Between a probe stand's upright and the cross bar that holds its needle holder sits this joint piece. It pitches the needle up or down and then stays put. The datum is the pitch bolt's axis at the face against the upright.

- Bolt: 6-32, 3.5 mm across, with a 7 mm washer and a nut on the far face. It is long enough for up to 12 mm of material.
- Cross bar: sits against the end face, 14.6 mm ahead of the bolt. It has a tongue 5.54 mm high and 1.5 mm long. An M3 screw enters 3.5 mm from the datum face and reaches 8.6 mm behind the end face.
- Holds by friction about 15 g, centred within 60 mm ahead of the bolt.
- Must insulate the needle's screen from the stand.
- Room air, isopropanol. 300 a year.

Insulation rules out metal. The load is only 0.15 N × 60 mm = 9 N mm, so cast nylon is strong enough. I mill it from plate; 300 a year is few for a mould.

The piece is 7 mm thick, which puts the M3 screw in the middle of the thickness. The bolt hole is 3.7 mm.

The end face is 9.5 mm high, with a groove 5.5 mm high and 1.7 mm deep. The tongue is 0.04 mm oversize, so it pushes in without play and stops the bar turning on its one screw. The groove is 0.2 mm deeper than the tongue, so the flat faces meet first. Its lips are 2 mm thick.

The M3 thread runs 8 mm deep from the groove's floor, since nylon needs more thread than metal. About 2 mm remains between its drill hole and the bolt hole. Behind the bolt the link tapers to 5.5 mm, and its top has two shallow dimples.

The part in CadQuery (millimetres):

```python
"""Link."""

import cadquery as cq

PITCH = {2: 0.4, 2.5: 0.45, 3: 0.5, 4: 0.7, 5: 0.8}
CLEAR = {2: 2.4, 2.5: 2.9, 3: 3.4, 3.5: 3.7, 5: 5.5}
LINK_T = 7
LINK_H = 9.5
LINK_NOSE, LINK_TAIL, TAIL_H = 14.6, 9.5, 5.5
LINK_TAP = 8
GROOVE_W = 5.5
GROOVE_H = 1.7
DIMPLE_D, DIMPLES = 4, ((-5.5, 4.5), (5.3, 3.1))  # place, height of the floor
BOLT_D = 3.5

LINK_NOSE_HOLE = cq.Workplane("YZ", origin=(GROOVE_H - LINK_NOSE, LINK_T / 2, 0))
LINK_SIDE = [(-LINK_NOSE, -LINK_H / 2), (0, -LINK_H / 2), (LINK_TAIL, -TAIL_H / 2), (LINK_TAIL, TAIL_H / 2), (0, LINK_H / 2), (-LINK_NOSE, LINK_H / 2)]


def tap_blind(body, hole, d, depth):
    thread = hole.circle(d / 2).extrude(depth)
    core = hole.circle((d - PITCH[d]) / 2).extrude(depth + 2 * PITCH[d])
    return body.cut(thread).cut(core)


link = (
    cq.Workplane("XZ")
    .polyline(LINK_SIDE)
    .close()
    .moveTo(0, 0)
    .circle(CLEAR[BOLT_D] / 2)
    .extrude(-LINK_T)
)
link = link.cut(
    cq.Workplane("XY", origin=(-LINK_NOSE, LINK_T / 2, 0)).box(2 * GROOVE_H, LINK_T, GROOVE_W)
)
link = tap_blind(link, LINK_NOSE_HOLE, 3, LINK_TAP)
for x, floor in DIMPLES:
    link = link.cut(
        cq.Workplane("XY", origin=(x, LINK_T / 2, floor))
        .circle(DIMPLE_D / 2)
        .extrude(LINK_H / 2 - floor)
    )

result = link
```
